Design the housing for the 200 V contacts on the tool half of a robot tool changer. Depths count from the mating plane; x runs outward from the changer's axis.

The tool plate ends in a flat at x = 90. It has a pocket 42 mm wide, 15.5 mm deep, reaching in to x = 78, with 2 mm corners. The housing must come off unopened, released from the plate's back.

Three round insulators sit at x = 123, 45.5 mm apart. Each has a 34.9 mm barrel with its shoulder 9 mm deep, and a 23.8 mm tail with an O-ring 11.1 mm deep. They must be locked but removable. Their 24 wires leave through a connector on a separate end plate; its flange is 113 × 44 mm.

The tool's face lies 38 mm deep. Only beyond x = 150 may anything pass it, by up to 15 mm. Keep out oil mist, and provide an earth point.

Everything hangs on one rigid body milled from 6061 plate. A tongue 41.9 mm wide fills the plate's pocket and takes two M6 screws from the back, so the closed housing slides off whole.

The body is 144 mm wide and reaches 38 mm deep. At its outer end, from x = 171, it reaches 48 mm, which makes room for the connector's 44 mm flange without meeting the tool.

The wiring room is 120 × 21 mm, cut from the outer end back to x = 112. Its 10 mm corners suit the long cutter this needs. It starts 13 mm deep, which leaves each 24 mm wire hole a closed length for the insulator's O-ring. The room is then open only at the end plate.

Three 35 mm seats hold the insulators, each locked by an M4 set screw. The middle one's is reached through the tongue, and so only with the housing off. An M4 earth thread sits on the step just inside the mouth. The face lies 0.3 mm back, so that only the plates bear.

CAD program (FreeCAD, mm):

```python
"""Tool housing."""

import FreeCAD as App
import Part
from FreeCAD import Vector

MASTER, TOOL = 1, -1
PITCH = {3: 0.5, 4: 0.7, 6: 1, 10: 1.5}
CLEARANCE = {3: 3.4, 4: 4.5, 5: 5.5, 6: 6.6, 10: 11}
EDGE = 0.5
SET_BACK = 0.3  # the housing stays behind the mating plane, so that only the two plates bear
FLAT = 90
THICK = {MASTER: 48, TOOL: 38}
M4_THREAD = 7.5
TONGUE_W, TONGUE_X, TONGUE_RELIEF, TONGUE_R, TONGUE_PLAY = 42, 78, 10, 2, 0.1
TONGUE_T, TONGUE_SLOT = 15.5, 4.2  # a slot to each side takes the cutter's radius out of the tongue's root
MODULE_SCREWS, MODULE_THREAD = ((84, -14), (84, 14)), 10.5  # from the plate's back into the tongue, outside the wiring room
TONGUE_TIP, TONGUE_TIP_R = TONGUE_X + 0.2, TONGUE_R + 0.5
MODULE_W, MODULE_END, NECK_W, SHOULDER_X, TAPER_X, TAPER_R = 144, 187, 70, 95, 112, 6
NECK_R, RIM_X = 7, 171  # the radius at the neck lets a long cutter in
RIM = {MASTER: 60, TOOL: 48}
CAVITY_W, CAVITY_X, CAVITY_Z, CAVITY_WALL, CAVITY_R = 120, 112, 13, 4, 10
MOUTH_H, MOUTH_DEPTH = {s: RIM[s] - 2 * CAVITY_WALL for s in RIM}, 10
EARTH_Y = -15
EARTH_Z = 9
EARTH_THREAD = 8
SIDE_HOLES_X, SIDE_THREAD = (123, 173), 7
SIDE_HOLES_Z = {MASTER: (9.5, 39.5), TOOL: (-11.5, -26.5)}
SET_SCREW_Z = {MASTER: 4.7, TOOL: -6.5}
SET_SCREW_THREAD = 12
CLUSTER_X = 123
CLUSTER_STEP = 45.5
CLUSTERS = ((-CLUSTER_STEP, 9), (0, 6), (CLUSTER_STEP, 9))
SEAT = {MASTER: 30, TOOL: 35}
SEAT_DEPTH = 9
WIRE_HOLE = 24
WIRE_HOLE_DEPTH = 19
WIRE_HOLE_MOUTH = 25.2
END_PLATE_INSET = 1
END_SCREW_EDGE = 6


def grid(across, along, y=0):
    return [(i * across / 2, y + k * along / 2) for i in (-1, 1) for k in (-1, 1)]


CLUSTERS_AT = [(CLUSTER_X, y) for y, count in CLUSTERS]
END_PLATE = {s: (MODULE_W - 2 * END_PLATE_INSET, RIM[s] - 2 * END_PLATE_INSET) for s in RIM}
END_SCREWS = {s: tuple(size - 2 * END_SCREW_EDGE for size in END_PLATE[s]) for s in RIM}


def level(z, out):
    """A face at height z that looks up (1) or down (-1)."""
    return App.Placement(Vector(0, 0, z), App.Rotation(Vector(1, 0, 0), 0 if out > 0 else 180))


def upright(angle, r):
    """A face that looks outward at that angle, r from the axis; its y is the height."""
    turn = App.Rotation(Vector(0, 0, 1), angle)
    outward = App.Rotation(Vector(0, 1, 0), Vector(0, 0, 1), Vector(1, 0, 0), "ZXY")
    return App.Placement(turn.multVec(Vector(r, 0, 0)), turn * outward)


def sunk(plane, points, d, depth):
    return [Part.makeCylinder(d / 2, depth, Vector(x, y, -depth)).transformed(plane.toMatrix()) for x, y in points]


def tapped(plane, points, d, depth):
    """A blind metric thread, drilled three pitches deeper."""
    return sunk(plane, points, d, depth) + sunk(plane, points, round(d - PITCH[d], 1), depth + 3 * PITCH[d])


def rounded_block(plane, at, size, radius, depth):
    """A block with rounded corners that reaches from the plane into the part."""
    block = Part.makeBox(*size, depth, Vector(at[0] - size[0] / 2, at[1] - size[1] / 2, -depth))
    corners = [e for e in block.Edges if abs(e.CenterOfMass.z + depth / 2) < 0.01]
    return block.makeFillet(radius, corners).transformed(plane.toMatrix())


side = TOOL

thick, face, end = THICK[side], level(0, -side), upright(0, MODULE_END)

half = [(FLAT, NECK_W / 2), (SHOULDER_X, NECK_W / 2), (TAPER_X, MODULE_W / 2), (MODULE_END, MODULE_W / 2)]
outline = [Vector(x, -y, 0) for x, y in half] + [Vector(x, y, 0) for x, y in half[::-1]]
body = Part.Face(Part.makePolygon(outline + outline[:1])).extrude(Vector(0, 0, side * thick))
for x, radius in ((TAPER_X, TAPER_R), (SHOULDER_X, NECK_R)):
    corners = [e for e in body.Edges if abs(e.CenterOfMass.x - x) < 0.01 and e.BoundBox.ZLength > thick / 2]
    body = body.makeFillet(radius, corners)
rim = Part.makeBox(MODULE_END - RIM_X, MODULE_W, RIM[side], Vector(RIM_X, -MODULE_W / 2, min(0, side * RIM[side])))

# The tongue by which it is keyed and screwed to the plate, and the relief to each side of it
tongue = rounded_block(face, (FLAT, 0), (2 * (FLAT - TONGUE_TIP), TONGUE_W - TONGUE_PLAY), TONGUE_TIP_R, TONGUE_T)
part = body.fuse(rim).fuse(tongue).removeSplitter()
cuts = []
for k in (-1, 1):
    cuts.append(rounded_block(face, (FLAT, k * (TONGUE_W - TONGUE_PLAY + NECK_W) / 2), (2 * (SHOULDER_X - FLAT), NECK_W), TONGUE_R, TONGUE_RELIEF))
    cuts.append(rounded_block(face, (FLAT, k * (TONGUE_W - TONGUE_PLAY + TONGUE_SLOT) / 2), (TONGUE_SLOT, TONGUE_SLOT), TONGUE_R, TONGUE_T))
cuts += tapped(level(side * TONGUE_T, side), MODULE_SCREWS, 6, MODULE_THREAD)
slab = Part.makeBox(2 * MODULE_END, 2 * MODULE_W, 10, Vector(0, -MODULE_W, -10))
cuts.append(slab.transformed(level(side * SET_BACK, side).toMatrix()))

# Wiring room, open only toward the end plate and the sealed insulators
cuts.append(rounded_block(end, (0, side * (CAVITY_Z + thick - CAVITY_WALL) / 2), (CAVITY_W, thick - CAVITY_WALL - CAVITY_Z), CAVITY_R, MODULE_END - CAVITY_X))
cuts.append(rounded_block(end, (0, side * RIM[side] / 2), (CAVITY_W, MOUTH_H[side]), CAVITY_R, MOUTH_DEPTH))
cuts += tapped(end, grid(*END_SCREWS[side], side * RIM[side] / 2), 4, M4_THREAD)
cuts += tapped(upright(0, MODULE_END - MOUTH_DEPTH), [(EARTH_Y, side * EARTH_Z)], 4, EARTH_THREAD)

# Seats of the three insulators, each with its set screw
cuts += sunk(face, CLUSTERS_AT, SEAT[side], SEAT_DEPTH)
cuts += sunk(face, CLUSTERS_AT, WIRE_HOLE, WIRE_HOLE_DEPTH)
for depth, d, mouth in ((SET_BACK, SEAT[side], SEAT[side] + 2 * EDGE), (SEAT_DEPTH, WIRE_HOLE, WIRE_HOLE_MOUTH)):
    height = (mouth - d) / 2 + 1
    for x, y in CLUSTERS_AT:
        cone = Part.makeCone(d / 2 - 1, mouth / 2, height, Vector(x, y, -height))
        cuts.append(cone.transformed(level(side * depth, -side).toMatrix()))
cuts += sunk(upright(0, CLUSTER_X), [(0, SET_SCREW_Z[side])], 4, CLUSTER_X - TONGUE_X)
cuts += sunk(upright(0, CLUSTER_X - SEAT[side] / 2 - SET_SCREW_THREAD), [(0, SET_SCREW_Z[side])], CLEARANCE[4], CLUSTER_X - TONGUE_X)
for k in (-1, 1):
    wall = upright(k * 90, MODULE_W / 2)
    cuts += sunk(wall, [(-k * CLUSTER_X, SET_SCREW_Z[side])], 4, MODULE_W / 2 - CLUSTER_STEP)
    cuts += tapped(wall, [(-k * x, z) for x in SIDE_HOLES_X for z in SIDE_HOLES_Z[side]], 4, SIDE_THREAD)

for tool in cuts:
    part = part.cut(tool)

result = part.removeSplitter()
Part.show(result)
```
